This part closes the top of the mast's fixed column against rain. All sizes are from the mast's axis and the column's end.

The column is 122 square, with M4 threads, 11 deep, at (±54.5, ±54.5). A tube slides through it, 104 across flats with 10 mm corner cuts. A 2 mm rubber wiper seals on the tube; its outer edge stands 7 outside the tube, and it wants a squeeze of about 15%. A 3 mm clamp plate, 142 square, holds it down with the column's M4x16 screws and four M4x8 at a radius of 65, on the axes.

Below, a square curb, 140 outside, ends 8 under the column's end and may stand 5 off centre. Soft foam, glued under your part, must cover it. The lifting head comes down to 14 above the column's end. No real load. 100 a year.

The curb sets the outside size: 70 plus 5 off centre is 75 from the axis, so a plate 156 square still covers it by 3. The foam takes the same outline.

The wiper's seat is 1.7 deep for 2 mm of rubber, which gives the 15% squeeze once the clamp is down. It runs 7.2 outside the tube, so the rubber has 0.2 to spread. The opening inside it is 3 outside the tube and leaves the wiper a free lip.

At 5 mm thick, the plate gives the M4x8 screws 5 mm of thread, and lets the M4x16 reach 8 into the column. Cap, clamp and button heads together stay below the 14 mm. I mill it from 6061 plate in one set-up, since opening, seat and holes are all cut from above.

CAD program (CadQuery, mm):

```python
"""Column cap."""

import math
import cadquery as cq

CLEAR = {3: 3.4, 4: 4.5, 5: 5.5, 6: 6.6, 8: 9.0}
COLUMN_CAP = 156
COLUMN_CAP_T = 5
WIPER_GAP = 3
WIPER_W = 7
WIPER_SEAT = 1.7
CLAMP_SCREW_R = 65
INNER_TUBE = 104
OUTER_PORT = 54.5


def ring(radius, count, start=0):
    """Points evenly spaced on a circle."""
    turns = [math.radians(start + 360 * i / count) for i in range(count)]
    return [(radius * math.cos(a), radius * math.sin(a)) for a in turns]


def corners(x, y, about=(0, 0)):
    return [(about[0] + i * x, about[1] + j * y) for i in (-1, 1) for j in (-1, 1)]


def both_sides(half):
    """Completes an outline whose right half is given from the bottom up."""
    return [*half, *[(-p[0], *p[1:]) for p in reversed(half) if p[0]]]


def octagon(size, corner):
    (x, y), (a, b) = (size[0] / 2, size[1] / 2), corner
    return both_sides([(x - a, -y), (x, b - y), (x, y - b), (x - a, y)])


def round_mast(gap, depth):
    """A plug that far outside the inner tube, with round corners, sunk from the top face."""
    return (
        cq.Workplane("XY", origin=(0, 0, COLUMN_CAP_T))
        .polyline(octagon((INNER_TUBE, INNER_TUBE), (10, 10)))
        .close()
        .offset2D(gap, "intersection")
        .extrude(-depth)
        .edges("|Z")
        .fillet(6.5)
    )


COLUMN_SCREWS, CLAMP_SCREWS = corners(OUTER_PORT, OUTER_PORT), ring(CLAMP_SCREW_R, 4)

result = (
    cq.Workplane("XY")
    .box(COLUMN_CAP, COLUMN_CAP, COLUMN_CAP_T, centered=(True, True, False))
    .edges("|Z")
    .fillet(8)
    .cut(round_mast(WIPER_GAP, COLUMN_CAP_T))
    .cut(round_mast(WIPER_W + 0.2, WIPER_SEAT))
    .faces(">Z")
    .workplane(origin=(0, 0, COLUMN_CAP_T))
    .pushPoints(COLUMN_SCREWS)
    .hole(CLEAR[4])
    .faces(">Z")
    .workplane(origin=(0, 0, COLUMN_CAP_T))
    .pushPoints(CLAMP_SCREWS)
    .hole(4)
)
```
